Design the end cap that closes and cools an underwater electronics housing. Outside is water at up to 15 bar; inside is dry air.

The tube has an 87 mm bore and 93 mm outside diameter. From its axis, the supporting deck lies 47 mm below. A bracket 28 mm wide covers the cap's outer face up to 17 mm below the axis and takes two M4 screws at ±7 mm, 25 mm below the axis. A foam arch of 97 mm diameter surrounds the cap, and its flange may be up to 15 mm thick.

Inside, the cap carries a converter of 61 x 57.9 mm, with M3 holes at 50.8 x 48.3 mm, that sheds up to 112 W. It also needs an M4 earth stud. Outside go four 7/16-20 fittings with 8 mm of thread; each seals on the face under an 18 mm flange. Three pass wires inward, and through the fourth the air is pumped out. Quantity: 60 a year.

Heat and pressure both call for solid metal, so the cap is turned from 6061-T6, with its foot and ports milled, and the converter bolts to the flat end of its spigot. From outside, a 40 mm recess 18 deep brings water to within 10 mm of it. The drop across that metal is 112 x 0.010 / (167 x 0.00126) = about 5 K.

The spigot is 86.9 mm across and 16 long, with two grooves for 3 mm O-rings. Each leaves its ring 2.4 mm of depth, for about 20% squeeze. Water pressure pushes the 96 x 12 mm flange home against the tube.

The four ports stand at ±24, ±24 mm, which keeps their flanges 1 mm clear of the bracket. The converter is turned by 45 degrees, so its screws fall between the ports and the 8 mm wire holes come out along its sides. All threads for screws are blind, so none opens a leak path. A small flat 47 mm below the axis rests on the deck.

The part in FreeCAD (millimetres):

```python
"""Power cap. Its axis is z, which points out into the water from the tube's end at z = 0; the deck lies toward -y.

DECK_Z, DECK_TOP and POD_Z count up from the middle of the vehicle's frame, and POD_Z is the height of the axis."""

import FreeCAD as App
import Part
from FreeCAD import Vector

PITCH = {2: 0.4, 3: 0.5, 4: 0.7, 5: 0.8, 6: 1, 8: 1.25}
SIDES = (-1, 1)  # starboard, port
SHEET = 12.7
DECK_Z = 12
DECK_TOP = DECK_Z + SHEET / 2
DECK_POCKET = 6
PORT_D, PORT_PITCH, PORT_L = 11.11, 1.27, 8  # 7/16-20 UNF, the thread of small bulkhead connectors; the water presses them home
GROOVE = {1.5: (2, 1.25), 2: (2.65, 1.5), 3: (4, 2.4)}  # O-ring cord: width and depth of its groove
POD_BORE = 87
LID_D = 96
LID_T = 12
LID_FLAT = 47
LID_SPIGOT = 16
LID_RINGS = (-5, -11.5)
POD_Z = DECK_TOP - DECK_POCKET + LID_FLAT
POWER_PORTS = {"tether": (24, -24), "vacuum": (-24, -24), "starboard": (-24, 24), "lateral": (24, 24)}
BRICK_HOLES = (50.8, 48.3)
COOLING_D, COOLING_L, WIRE_HOLE = 40, 18, 8
CLEAT_SCREW = 7
CLEAT_OUT = 16
EARTH_STUDS = {-1: (-18, -32, -LID_SPIGOT), 1: (0, -17, 0)}  # -1 is this cap's, on the end of its spigot; the stud's thread and seat are masked from the anodising


def turned(*corners):
    """A round piece, from the corners (diameter, z) of its half section."""
    points = [Vector(d / 2, 0, z) for d, z in corners]
    section = Part.Face(Part.makePolygon(points + points[:1]))
    return section.revolve(Vector(0, 0, 0), Vector(0, 0, 1), 360)


def tap_drill(d, depth, pitch=None):
    """Size and depth of the hole that is drilled for a blind thread."""
    pitch = pitch or PITCH[d]
    return round(d - pitch + 0.02, 1), depth + 2 * pitch


def tapped(d, depth, pitch=None):
    """The room of a blind tapped hole under z = 0, with its drill's point."""
    core, deep = tap_drill(d, depth, pitch)
    return turned((0, 1), (d, 1), (d, -depth), (core, -depth), (core, -deep), (0, -deep - 0.3 * core))


def tapped_up(d, depth):
    """The room of a blind tapped hole that goes up from z = 0."""
    return tapped(d, depth).rotated(Vector(0, 0, 0), Vector(1, 0, 0), 180)


def ring_groove(bore, cord, z):
    """The room of an O-ring's groove in a spigot that enters this bore."""
    width, depth = GROOVE[cord]
    return turned((bore - 2 * depth, z - width / 2), (bore, z - width / 2), (bore, z + width / 2), (bore - 2 * depth, z + width / 2))


def pod_cap():
    spigot_d = POD_BORE - 0.1
    cap = turned(
        (0, -LID_SPIGOT),
        (spigot_d - 2 * 0.8, -LID_SPIGOT),
        (spigot_d, -LID_SPIGOT + 0.8),
        (spigot_d, 0),
        (LID_D, 0),
        (LID_D, LID_T - 1),
        (LID_D - 2 * 1, LID_T),
        (0, LID_T),
    )
    for z in LID_RINGS:
        cap = cap.cut(ring_groove(POD_BORE, 3, z))
    cap = cap.cut(Part.makeBox(LID_D, 5, LID_T, Vector(-LID_D / 2, -LID_FLAT - 5, 0)))  # the foot
    for s in SIDES:
        cap = cap.cut(tapped(4, 6.5).translated(Vector(s * CLEAT_SCREW, DECK_TOP + CLEAT_OUT - POD_Z, LID_T)))
    return cap


BRICK_SCREWS = [
    App.Rotation(Vector(0, 0, 1), 45).multVec(Vector(a * BRICK_HOLES[0] / 2, b * BRICK_HOLES[1] / 2, 0))
    for a in SIDES
    for b in SIDES
]

cap = pod_cap()
for x, y in POWER_PORTS.values():
    cap = cap.cut(tapped(PORT_D, PORT_L + 2, PORT_PITCH).translated(Vector(x, y, LID_T)))
    cap = cap.cut(Part.makeCylinder(WIRE_HOLE / 2, LID_SPIGOT + LID_T + 2, Vector(x, y, -LID_SPIGOT - 1)))
cap = cap.cut(Part.makeCylinder(COOLING_D / 2, COOLING_L + 1, Vector(0, 0, LID_T - COOLING_L)))  # brings the water near the converter
for p in BRICK_SCREWS:
    cap = cap.cut(tapped_up(3, 8.5).translated(Vector(p.x, p.y, -LID_SPIGOT)))
cap = cap.cut(tapped_up(4, 7.5).translated(Vector(*EARTH_STUDS[-1])))

result = cap
Part.show(result)
```
